We need the hand lever of a tile cutter. One hand presses it down with up to 400 N, 597 mm behind its pivot.

Distances are behind and above the pivot axis, with the lever level. Two side plates carry the pivot and clamp the lever between faces 30 mm apart, with M6 screws at 95/81, 107/59 and 92/36 mm. A return spring, 14 mm across, pushes up at 31 mm behind with about 200 N, against a face 81 mm up. Its 8 mm rod passes on through the lever, rocks by 4° and carries a nut that rests 90 mm up. The stroke ends 4.5° below level, on a flat carriage top 18 mm above the pivot. Two grip plates, 148 × 25 mm, go on the sides at the hand, each with two M4 screws 94 mm apart. An oil pot hangs from two M3 screws, 12 mm apart, at 147/44 mm. Its top is 28 mm wide and reaches from 135 to 211 mm behind, and its lid stands 9 mm higher, inside the lever. Yearly need: 2,000.

So many seats on one long, light part call for a casting, and 2,000 a year pays for the die. The lever is die-cast A380, open below and cored in cells with cross ribs between them.

At the hand it is 31 mm wide and 29 mm deep, with a 3 mm roof and walls of 3.4 to 4.2 mm. Where this section ends, 230 mm from the hand, the moment is 92 N m and the stress about 60 MPa, against a yield of 160. From there to the plates a keel keeps it at least 41 mm deep, as the moment grows.

The plates' seats are milled to 30 mm. The heel is sloped by 4.5°, so that it lands flat on the carriage. In the nose, a 9 mm roof takes the spring below and the nut above; its 8.8 mm hole lets the 8 mm rod rock. Screw holes are drilled and tapped in a jig.

The part in CadQuery (millimetres):

```python
"""Lever. The origin lies 31 mm behind and 34 mm below the pivot axis; y points forward and z up."""

import cadquery as cq

DRAFT = 1.5
RAIL_BAR = (18, 45)
GRINDING = 0.5
RAIL_H = RAIL_BAR[1] - GRINDING
BEARING_D = 22
PLAY = 0.05
ROLLER_Z = (RAIL_H + BEARING_D) / 2 + PLAY
CARRIAGE_H = 103
TILT = 9
PRESS = 13.5
PIVOT = (31, 34)
BOLT_HOLE = 6.2
PLATE_IN = 15
PLATE_OUT = 25
LEVER_BOLTS = [(-64, 115), (-76, 93), (-61, 70)]
LEVER_TIP, LEVER_TOP, LEVER_PARTING, LEVER_FLOOR, LEVER_HALF, CHEEK = -650, 131, 102, 56.5, 15.5, 21
HEEL = cq.Location((*PIVOT, 0), (0, 0, 1), TILT - PRESS) * cq.Location((0, CARRIAGE_H / 2 - ROLLER_Z + PLAY, 0))  # lands flat on the carriage, with finger room left under the grip
LEVER_HEEL = [(HEEL * cq.Location((along, 0, 0))).toTuple()[0][:2] for along in (-100, -70)]
NOSE_TOP, NOSE_SEAT, TONGUE_FLAT, RUN_OUT = 124, 115, (-86, -30), 9  # between the side plates
LEVER_PLAN = [(LEVER_HALF, LEVER_TIP), (LEVER_HALF, -210), (CHEEK, -198), (CHEEK, -99), (16.4, -93), (16.4, -42), (11.5, -35), (11.5, 5), (5, 11.5)]
LEVER_SIDE = [(LEVER_TIP + 1, LEVER_PARTING), (-336, LEVER_PARTING), (-335, 70), (-192, 90), (-160, 70), (-80, 70),  # grip, keel, cheeks
              *LEVER_HEEL, (-30, LEVER_PARTING), (15, LEVER_PARTING), (15, NOSE_TOP), (-46, NOSE_TOP),  # heel, nose
              (-64, LEVER_TOP + 1), (LEVER_TIP + 2, LEVER_TOP + 1)]
KEEL_Y, KEEL_SIZE, KEEL_STEP = -257, (27.5, 160, 5), [(-345, 78), (-215, 86), (-215, LEVER_FLOOR), (-345, LEVER_FLOOR)]
LEVER_CELLS = {  # ceiling: (from, to, width); grip, keel and cheeks are open below
    128: [(-644, -615.5, 26.5), (-610.5, -521.5, 26.5), (-516.5, -427, 26.5), (-426, -336, 25), (-333, -266, 23), (-264, -198, 23),
          (-196, -118.5, 33), (-113.5, -101, 36), (-113.5, -86, 23), (-84, -71, 23)],
    124: [(-69, -55, 23)], 121: [(-53, -40, 23), (-38, -12, 17)], NOSE_SEAT: [(-9.5, 9.5, 19)], 78: [(-125, -107, 32)]}
ROD_HOLE = 8.8
GRIP_Y = -566
GRIP_Z = 115.5
GRIP_PITCH = 94
POT_TOP = 78
POT_SCREW_Y = -116
POT_SCREW_PITCH = 12
GRIPS = [cq.Location((0, GRIP_Y, LEVER_PARTING), (0, 0, 1), turn)
         * cq.Location((LEVER_HALF, 0, 0), (0, 1, 0), -DRAFT)
         * cq.Location((0, 0, GRIP_Z - LEVER_PARTING), (0, 1, 0), 90)
         for turn in (0, 180)]
GRIP_SCREWS = [(0, side * GRIP_PITCH / 2) for side in (-1, 1)]
POT_SCREWS = [(side * POT_SCREW_PITCH / 2, 0) for side in (-1, 1)]


def outline(points, radius):
    """A polygon with rounded corners."""
    return cq.Sketch().polygon(points + points[:1]).vertices().fillet(radius)


def both_sides(points):
    """The right half of an outline, followed by its mirror image."""
    return points + [(-x, y) for x, y in reversed(points)]


def rounded_rect(width, length, radius):
    """A rectangle with rounded corners."""
    return cq.Sketch().rect(width, length).vertices().fillet(radius)


def below_parting(y=0):
    """A workplane on the parting that faces down, with its y axis along the lever."""
    return cq.Workplane(cq.Plane((0, y, LEVER_PARTING), (-1, 0, 0), (0, 0, -1)))


def lever_casting():
    plan = outline(both_sides(LEVER_PLAN), 4)
    upper = (
        cq.Workplane("XY", origin=(0, 0, LEVER_PARTING))
        .placeSketch(plan)
        .extrude(LEVER_TOP - LEVER_PARTING, taper=DRAFT)
        .faces(">Z").edges().fillet(2.5)
    )
    lower = below_parting().placeSketch(plan).extrude(LEVER_PARTING - LEVER_FLOOR, taper=DRAFT)

    tip = cq.selectors.BoxSelector((LEVER_TIP, LEVER_PARTING - 1, -1), (LEVER_TIP + 5, LEVER_TOP + 2, 1))
    side = cq.Sketch().polygon(LEVER_SIDE + LEVER_SIDE[:1]).vertices(tip).fillet(10)
    casting = upper.union(lower).intersect(
        cq.Workplane("YZ").placeSketch(side).extrude(PLATE_OUT, both=True)
    )

    # the keel steps in along its lower edge
    keel = (
        below_parting(KEEL_Y)
        .placeSketch(rounded_rect(*KEEL_SIZE))
        .extrude(LEVER_PARTING - LEVER_FLOOR, taper=DRAFT)
    )
    rebate = cq.Workplane("YZ").polyline(KEEL_STEP).close().extrude(PLATE_OUT, both=True).cut(keel)
    casting = casting.cut(rebate)

    for ceiling, cells in LEVER_CELLS.items():
        for start, end, width in cells:
            cell = (
                cq.Workplane("XY", origin=(0, (start + end) / 2, LEVER_FLOOR))
                .placeSketch(rounded_rect(width, end - start, 4.5))
                .extrude(ceiling - LEVER_FLOOR, taper=DRAFT)
                .faces(">Z").edges().fillet(1.5)
            )
            casting = casting.cut(cell)
    return casting


lever = lever_casting()

# seats of the side plates
seats = (
    cq.Workplane("XY", origin=(0, sum(TONGUE_FLAT) / 2, 0))
    .pushPoints([(-PLATE_IN - RUN_OUT, 0), (PLATE_IN + RUN_OUT, 0)])
    .slot2D(TONGUE_FLAT[1] - TONGUE_FLAT[0] + 2 * RUN_OUT, 2 * RUN_OUT, 90)
    .extrude(LEVER_TOP)
)
lever = lever.cut(seats)

lever = lever.cut(
    cq.Workplane("YZ").pushPoints(LEVER_BOLTS).circle(BOLT_HOLE / 2).extrude(PLATE_OUT, both=True)
)
for grip in GRIPS:
    lever = lever.cut(
        cq.Workplane(cq.Plane(grip)).pushPoints(GRIP_SCREWS).circle(2).extrude(-LEVER_HALF)  # M4
    )
lever = lever.cut(
    cq.Workplane("XY", origin=(0, POT_SCREW_Y, POT_TOP)).pushPoints(POT_SCREWS).circle(1.5).extrude(10)  # M3
)
lever = lever.cut(cq.Workplane("XY").circle(ROD_HOLE / 2).extrude(LEVER_TOP))

result = lever
```
